Twelve of these, one on each stator tooth and four in series a phase, drive a ten-pole servo motor at 6 A, or 18 A in bursts; each pole gives 0.79 mWb, the winding factor is 0.933, and at 3,000 rpm the drive can supply 220 V between lines. The tooth is 8.5 mm wide and 75 mm long, lies between 29.8 and 44.3 mm from the motor's axis and has 0.25 mm of lining on its sides, and rounded saddles at both ends start their curve 2.5 mm beyond the iron. The next tooth stands 30° away and 3.2 mm must stay free between neighbours, while a circuit board 1.6 mm thick lies 13.5 mm above the rear end and takes both wire ends; 36,000 are needed a year.

Voltage sets the number of turns. With 27 on a tooth, a phase has 108, and the back voltage at 3,000 rpm is about 153 V between lines. That leaves part of the 220 V for the winding's own drop under load.

Enamelled copper of 1.1 mm carries 6 / 0.95 = 6.3 A/mm² at the rated current. It is laid turn by turn at 1.2 mm pitch, straight onto the tooth.

- The layers have 11, 10 and 6 turns. The slot narrows toward the bore, so the outer layers start farther out, and a lane of 3.3 mm stays free.
- The wire changes place and layer only at the rear end, where the turns rise up to 2.6 mm more. They end 13.2 mm above the iron, just under the board.
- Both tails reach 16.5 mm, which brings them 1.4 mm through the board for soldering.

The model, in build123d:

```python
"""Coil."""

from build123d import *

SHEET_T = 0.5
SHEETS = 150
STACK = SHEET_T * SHEETS
LINER_OUT = 2.5
WIRE_D, ENAMEL, WIRE_PITCH, FIRST_TURN, TAIL = 1.1, 0.03, 1.2, (30.9, 5.1), 16.5
LAYERS = (range(11), range(10, 0, -1), range(5, 11))  # 27 turns a tooth
CROSSOVER = (0, 0.8, 1.3, 2.6, 2.6)  # how far the rear end turns rise in each layer and between layers


def coil_legs():
    """Each run of the wire along the tooth, in the order of winding: x, y and layer."""
    return [(FIRST_TURN[0] + k * WIRE_PITCH, side * (FIRST_TURN[1] + layer * WIRE_PITCH), layer) for layer, turns in enumerate(LAYERS) for k in turns for side in (-1, 1)]


def coil_turns():
    """Each end turn: the two runs that it joins, where it starts along z, and which way it bulges."""
    legs = coil_legs()
    return [(a[:2], b[:2], *((STACK + LINER_OUT + CROSSOVER[a[2] + b[2]], 1) if k % 2 else (-LINER_OUT, -1))) for k, (a, b) in enumerate(zip(legs, legs[1:]))]


z = STACK + TAIL
with BuildPart() as coil:
    with BuildLine() as wire:
        for a, b, end, way in coil_turns():
            Line((*a, z), (*a, end))
            TangentArc((*a, end), (*b, end), tangent=(0, 0, way))
            z = end
        Line((*b, z), (*b, STACK + TAIL))
    with BuildSketch(Plane.XY.offset(STACK + TAIL)):
        with Locations(coil_legs()[0][:2]):
            Circle(WIRE_D / 2 + ENAMEL)
    sweep(path=wire.wire())

result = coil.part
```
